Panel for a large service opening in the side of a welding cabinet. It lets cooling air through and comes off without tools. Left and right sides each have one.

Lengths count from the cabinet's front, heights from the floor.

- Opening: 323 to 1,202 mm long, 118 to 702 mm high. Its upper front corner is cut off from (323, 530) to (480, 702).
- Gap all round: 1.5 mm. The panel lies flush in a 2 mm wall.
- Two snap-in latches, body 34 × 46 mm, centred at (630, 668) and (1,140, 668).
- Two stiffening tubes, 20 mm high, run behind it at heights 166 and 512.
- Inside are 400 V equipment and fans: as much open area as possible, but no 12 mm finger may enter.
- Spatter and dust. 600 a year.

The opening fixes the outline: 876 × 581 mm with the same slanted corner, 1.5 mm smaller all round. The panel is flat 2 mm DC01, flush with the wall. Without bends, the same blank serves left and right, so one laser program makes all 600.

Air passes through 175 slots, 8 mm wide and 48 mm long. A 12 mm finger cannot enter. They stand in 39 staggered columns, and every other column ends in a 9 mm round hole, which fills the shorter columns. Together they open about 670 cm².

The slots reach from 182 to 494 mm in height, between the two stiffening tubes, so none is covered.

The latch cut-outs are 34 × 46 mm with 2 mm corners. They leave 9.5 mm of sheet above, close to the upper edge where the latches must catch.

CAD program (CadQuery, mm):

```python
"""Large side panel."""

import cadquery as cq

SHEET = 2
GAP = 1.5
PANEL_Z = (118, 514)
LARGE_OPENING = (323, 1202)
LARGE_CORNERS = ((LARGE_OPENING[0], 530), (480, 702))
SLOT_W, SLOT_L, SLOT_PITCH, SLOT_ROWS = 8, 48, 19.7, 66
LARGE_VENT = (780, 338, 39, 4)
LATCH = (34, 46)
LARGE_LATCHES = ((630, 668), (1140, 668))


def vents(u, v, columns, rows):
    """Staggered slots; every other column ends in a round hole."""
    short, tall = (columns + 1) // 2, columns // 2
    return (
        cq.Workplane("XY", origin=(u, v, 0))
        .rarray(2 * SLOT_PITCH, SLOT_ROWS, short, rows)
        .slot2D(SLOT_L, SLOT_W, 90)
        .extrude(SHEET)
        .rarray(2 * SLOT_PITCH, SLOT_ROWS, tall, rows + 1)
        .slot2D(SLOT_L, SLOT_W, 90)
        .extrude(SHEET)
        .rarray(2 * SLOT_PITCH, rows * SLOT_ROWS + 2 * 16, short, 2)
        .circle((SLOT_W + 1) / 2)
        .extrude(SHEET)
    )


def large_opening(inset=0):
    (y0, z0), (y1, z1) = LARGE_CORNERS
    back, low = LARGE_OPENING[1] - inset, PANEL_Z[0] + inset
    return (
        cq.Workplane("XY")
        .polyline([
            (y0 + inset, low),
            (back, low),
            (back, z1 - inset),
            (y1 + 0.4 * inset, z1 - inset),
            (y0 + inset, z0 - 0.4 * inset),
        ])
        .close()
        .extrude(SHEET)
        .edges("|Z").edges("not (>X or <Y)").fillet(4)
        .edges("|Z").edges(">X or <Y").fillet(2)
    )


latches = (
    cq.Workplane("XY")
    .pushPoints(LARGE_LATCHES)
    .rect(*LATCH)
    .extrude(SHEET)
    .edges("|Z").fillet(2)
)

result = large_opening(GAP).cut(vents(*LARGE_VENT)).cut(latches)
```
